A yellow round mark for the side of a motor.
- It sits on a painted aluminium barrel, 122 across, centred 163 mm behind the mounting face.
- A rating plate ends at 128 and a label begins at 203, on the same side.
- It should look round when seen square-on from that side.
- The barrel gets warm and is wiped with solvent.
- No load. 600 a year.

Nothing pulls on this piece, so adhesive is enough. It is self-adhesive polyester, 0.2 thick, which bends round the barrel by hand. Laser cutting needs no tool, which suits 600 a year.

I make it 27 across. It then spans 149.5 to 176.5 and leaves more than 20 mm to both neighbours, so it reads as a separate mark.

On a 61 radius it wraps about 13° to each side. To look round from the side, its flat shape is slightly longer round the barrel: 2 × 61 × asin(13.5 / 61) = 27.2 mm. It has no corners where peeling could start.

CAD program (CadQuery, mm):

```python
"""Round sticker, as it lies on the barrel.

z is the barrel's axis and runs rearward; z = 0 is the sticker's middle, 163 behind the mounting face.
"""

import cadquery as cq

BARREL_D = 122
LABEL_T = 0.2
STICKER_D = 27

# the sheet around the barrel, with its seam on the far side from the sticker
sheet = (
    cq.Workplane(cq.Plane(origin=(0, 0, 0), xDir=(-1, 0, 0), normal=(0, 0, 1)))
    .circle(BARREL_D / 2 + LABEL_T)
    .circle(BARREL_D / 2)
    .extrude(STICKER_D, both=True)
)

sticker = sheet.intersect(cq.Workplane("YZ").circle(STICKER_D / 2).extrude(BARREL_D))

result = sticker
```
